- Hold a 30 mm reference sphere above the table of a measuring machine, where a stylus touches it from above and from the sides.
- Datum: centre of the pillar's screw pair on the base; x toward the sphere, z up, in mm.
- Base: a flat iron block with two M8 screws coming up at x ±14, which stand 15 out of its top. Free area: x -34 to 55, y -58 to 50.
- Sphere: on a stem with an M6 stud 9 long and a seat 16 across. Sphere centre is 68 from the seat. The stem must lean 45° toward +x, and the sphere centre must be 150 to 190 above the base.
- Probing force: about 1 N. The pillar may let the sphere move by 0.2 µm at most.
- Handled daily, indoors. 200 a year.

Stiffness matters here, not strength. I mill the pillar from 6061 and paint it. The shaft is 48 x 44 mm and 132 mm high. Under 1 N at its top it bends at most 132³ / (3 x 69,000 x 340,700) = 0.03 µm. At the sphere, which stands higher and to one side, I estimate 0.1 µm.

A 16 mm bevel on the top edge gives the stem its 45° seat, 22.6 mm wide for the 16 mm collar. The sphere's centre then stands 172 mm above the base and 64 mm out, leaving 25 mm between ball and shaft for the stylus.

The foot extends 12 mm toward the sphere, up to 30 mm high, to widen the stance under the overhang. A 7 mm radius joins it to the shaft.

Two M8 threads, 18 mm deep, take the base screws; an M6 thread, 12 mm deep, takes the stem.

CAD program (CadQuery, mm):

```python
"""Holder pillar."""

import cadquery as cq

BOTH = (-1, 1)
PITCH = {2.5: 0.45, 3: 0.5, 4: 0.7, 5: 0.8, 6: 1, 8: 1.25, 10: 1.5, 12: 1.75, 16: 2, 20: 2.5}
CORE = {2.5: 2.05, 3: 2.5, 4: 3.3, 5: 4.2, 6: 5, 8: 6.8, 10: 8.5, 12: 10.2}

PILLAR = (48, 44, 132)
PILLAR_BEVEL = 16
PILLAR_SCREWS = [(s * 14, 0) for s in BOTH]
UNDERSIDE = cq.Plane(origin=(0, 0, 0), xDir=(1, 0, 0), normal=(0, 0, -1))
STEM = cq.Plane(
    origin=(PILLAR[0] / 2 - PILLAR_BEVEL / 2, 0, PILLAR[2] - PILLAR_BEVEL / 2),
    xDir=(0, 1, 0),
    normal=(1, 0, 1),
)


def tapped(body, plane, points, m, depth):
    """A blind thread, with the tap drill three pitches deeper."""
    return (
        body.copyWorkplane(cq.Workplane(plane))
        .pushPoints(points)
        .hole(m, depth)
        .pushPoints(points)
        .hole(CORE[m], depth + 3 * PITCH[m])
    )


PILLAR_FOOT = (12, 30)  # how far it stands out, and how high

w, d, h, (toe, step) = PILLAR[0] / 2, PILLAR[1], PILLAR[2], PILLAR_FOOT
pillar = (
    cq.Workplane("XZ")
    .polyline([(-w, 0), (w + toe, 0), (w + toe, step), (w, step), (w, h - PILLAR_BEVEL), (w - PILLAR_BEVEL, h), (-w, h)])
    .close()
    .extrude(d / 2, both=True)
    .edges("|Y")
    .edges(cq.selectors.NearestToPointSelector((w, 0, step)))
    .fillet(7)
)
pillar = tapped(pillar, UNDERSIDE, PILLAR_SCREWS, 8, 18)
pillar = tapped(pillar, STEM, [(0, 0)], 6, 12)

result = pillar
```
